Two brush holders feed spark current into the rim of a turning faceplate, 125 mm across, on a submerged rotary table. Each needs a base between itself and the earthed aluminium front cover, so 400 are wanted a year.

The holder's foot is 40 x 40 mm with its two outer corners clipped by 10 mm, and its inner edge lies 63.5 mm from the axis. From that edge, its four M3 screw holes lie at 5.5 mm, 17.5 to either side, and at 32 mm, 9 to either side. It is 17 mm thick, and its bare terminals, with 9 mm washers, sit at half that height. Its M3 x 16 screws reach 6 mm out of the foot. The work face is 30 mm in front of the cover, and large work must pass over everything. Fitters take the holder off to change brushes.

Live terminals must stay away from the cover, and the holder's screws must not reach it. An 8 mm plate does both. It lifts the washers' edges from 4 to 12 mm above the cover, and with the 17 mm holder it ends 25 mm up, 5 mm behind the work face. The holder's screws end 2 mm short of the cover.

Two sets of screws keep the jobs apart. Four M3 with sunk heads hold the plate to the cover. The holder's own four M3 go into threads in the plastic, so the holder comes off while the plate stays in place. The sunk heads lie 1.5 mm below the surface, under the holder.

Acetal takes up little water, cuts cleanly and holds M3 threads if they are tightened gently, to about 0.3 N m. The outline follows the holder's foot. Milling from plate suits 400 a year without a mould.

The model, in CadQuery:

```python
"""Brush spacer."""

import cadquery as cq

CLEAR = {2.5: 2.9, 3: 3.4, 4: 4.5, 5: 5.5}  # ISO 273 medium
COUNTERBORE = {3: 6, 4: 8, 5: 9}
HOLDER_W = 40
HOLDER_CORNER = 10
SPACER_T = 8
HOLDER_SHAPE = [(0, -HOLDER_W / 2), (HOLDER_W - HOLDER_CORNER, -HOLDER_W / 2), (HOLDER_W, HOLDER_CORNER - HOLDER_W / 2)]
HOLDER_SHAPE += [(x, -y) for x, y in reversed(HOLDER_SHAPE)]
HOLDER_SCREWS = [(x, s * y) for x, y in ((5.5, 17.5), (32, 9)) for s in (1, -1)]
MOUNT_SCREWS, MOUNT_SINK = [(x, s * 12.5) for x in (12.5, 25.5) for s in (1, -1)], 4.5

spacer = (
    cq.Workplane("XY")
    .polyline(HOLDER_SHAPE)
    .close()
    .extrude(SPACER_T)
    .faces(">Z")
    .workplane(origin=(0, 0, SPACER_T))
    .pushPoints(HOLDER_SCREWS)
    .hole(3)
    .faces(">Z")
    .workplane(origin=(0, 0, SPACER_T))
    .pushPoints(MOUNT_SCREWS)
    .cboreHole(CLEAR[3], COUNTERBORE[3], MOUNT_SINK)
)

result = spacer
```
